- Closes the top of a sheet-metal pedestal and carries the bracket that holds one end of a quartz process tube.
- Datum: x from the pedestal's inner face, heights from the bed's deck.
- The pedestal's shell is 2 mm steel, 180 wide, and ends at x = 150. Its upper edge is level at 266 from x = 150 to 32, then falls at 45° to the inner face.
- The bracket's foot covers x = 47 to 146 and needs a flat seat at 268. Two M6 screws at x = 62, 45 either side of the middle, hold it. Its slots let it shift sideways for alignment.
- The fitter works from above only.
- Load: 60 N by hand at the tube's axis, 126 above the seat, in any direction.
- The pedestal is painted and stands indoors. Yearly need: 120.

With the shell's edge given, the cap can be one sheet with a single 45° bend. It covers the level top and the slope without a seam between them. I cut it from 2 mm DC01, the shell's own thickness, and weld it on. Its upper face then lies at 268, where the bracket needs it.

The fitter has to shift the bracket and tighten it from above, so the threads must be captive. Two M6 clinch nuts sit in 8.7 mm holes. Threads cut in the sheet itself would have two turns.

The nuts go in from below, so a screw pulls them against the sheet and not out of it. The worst push is toward the furnace. It tips the bracket about its inner edge, 15 mm from the screws: 60 N x 126 / 15 = 504 N, or about 250 N on each nut.

The nuts' seats are reamed after cutting, and the cap is coated with the welded pedestal.

The part in build123d (millimetres):

```python
"""Pedestal cap."""

import math
from build123d import *

CLINCH_HOLE = {3: 4.2, 4: 5.4, 5: 6.4, 6: 8.7}
BED_Z = 737
BED_TUBE = (60, 30)
DECK_T = 5
DECK_Z = BED_Z + BED_TUBE[1] + DECK_T
PED_L = 150
PED_W = 180
PED_TOP = 1040
PED_CHAMFER = 31
PED_T = 2
PED_H = PED_TOP - DECK_Z
BRACKET_BOLTS = [(62, -45), (62, 45)]
Z = Vector(0, 0, 1)
CUT = Mode.SUBTRACT


def outline(points):
    return Face(Wire.make_polygon([(u, v, 0) for u, v in points]))


def prism(section, start, end, plane=Plane.XY, mode=Mode.ADD, at=((0, 0),)):
    """Extrudes a section (a face, a sketch or corner points) between two heights over a plane, at each of the places."""
    face = outline(section) if isinstance(section, list) else section.face()
    feature = Solid.extrude(face, Z * (end - start))
    with Locations(*[plane.location * Pos(u, v, start) for u, v in at]):
        add(feature, mode=mode)


def boss(d, start, end, at=((0, 0),), plane=Plane.XY, mode=Mode.ADD):
    with BuildSketch() as section:
        Circle(d / 2)
    prism(section.sketch, start, end, plane, mode, at)


def holes(d, start, end, at=((0, 0),), plane=Plane.XY):
    boss(d, start, end, at, plane, CUT)


def rounded_path(points, radii):
    """Lines through points, with an arc of the given radius at each corner."""
    edges, last = [], points[0]
    for a, b, c, r in zip(points, points[1:], points[2:], radii):
        u, v = (b - a).normalized(), (c - b).normalized()
        half = math.radians(u.get_angle(v)) / 2
        start, end = b - u * r * math.tan(half), b + v * r * math.tan(half)
        if (start - last).length > 1e-6:
            edges.append(Edge.make_line(last, start))
        edges.append(Edge.make_three_point_arc(start, b + (v - u).normalized() * r * (1 / math.cos(half) - 1), end))
        last = end
    return [*edges, Edge.make_line(last, points[-1])]


def folded(points, t, radii=None):
    """The section of a folded sheet. The points follow one face, the metal lies to their left; inside radii are t unless given."""
    face = [Vector(u, v) for u, v in points]
    ways = [(b - a).normalized() for a, b in zip(face, face[1:])]
    lefts = [Z.cross(way) for way in ways]
    back = [p + (m + n) * (t / (1 + m.dot(n))) for p, m, n in zip(face, [lefts[0], *lefts], [*lefts, lefts[-1]])]
    outside = [u.cross(v).Z > 0 for u, v in zip(ways, ways[1:])]
    radii = radii or [t] * len(outside)
    edges = rounded_path(face, [r + t * o for r, o in zip(radii, outside)]) + rounded_path(back, [r + t * (not o) for r, o in zip(radii, outside)])
    return Face(Wire([*edges, Edge.make_line(face[0], back[0]), Edge.make_line(face[-1], back[-1])]))


with BuildPart() as cap:
    prism(folded([(PED_L, PED_H), (PED_CHAMFER, PED_H), (0, PED_H - PED_CHAMFER)], PED_T), -PED_W / 2, PED_W / 2, Plane.XZ)
    holes(CLINCH_HOLE[6], PED_H - PED_T, PED_H, BRACKET_BOLTS)

result = cap.part
```
